A pair of spiral bevel gears must be set to 0.08 mm of backlash when the gearbox is built, by moving each gear along its own axis. Each gear's bearing slides into the housing with a spacer on either side. Design that spacer, the same for all four places.

- Housing bore 47 mm, ending at a shoulder of 44 mm inner diameter. The part closing the bore has an opening of 44 mm or less.
- Bearing outer ring: 47 mm outside, 41.4 mm inside at most.
- Per gear, the two spacers together fill 3 mm.
- The gear, 42.3 mm over its teeth, must pass through a spacer already in place.
- Thrust from the teeth: up to 0.6 kN, rarely 0.95 kN.
- Gears are tried, taken out and reset by hand.
- 3,200 fitted a year.

Setting a mesh means choosing a thickness, so I want a plain ring in graded sizes. Nominal is 1.5 mm, half of the 3 mm, and rings are ground in steps of 0.02 mm. One step changes the backlash by about 0.013 mm, fine enough for a target of 0.08. A thicker ring on one side of the bearing is matched by a thinner one on the other.

The bore is 43 mm, so the teeth pass with 0.35 mm all round and a gear comes out without disturbing the ring. The outside is 46.9 mm, an easy slip fit in the housing. Between that and the 44 mm shoulder is a seat of about 207 mm², and 0.95 kN on it is under 5 MPa.

Plain C45 carries that. The ring is turned and parted from tube, ground on both faces so they are parallel, and then tumbled, because a burr left by the grinding would hold it off its seat and cut fingers.

The part in CadQuery (millimetres):

```python
"""Mesh shim. Ground in steps of 0.02, and picked by the teeth's contact pattern and backlash."""

import cadquery as cq

FLOAT = 0.1  # play in the housing bore, on the diameter
INPUT_BEARING = (30, 47, 9, 4.8, 18, (4.5,))  # 71906, a matched pair back to back
SHIM_ID, SHIM_W = 43, 1.5

shim = (
    cq.Workplane("XY")
    .circle((INPUT_BEARING[1] - FLOAT) / 2)
    .circle(SHIM_ID / 2)
    .extrude(SHIM_W)
)

result = shim
```
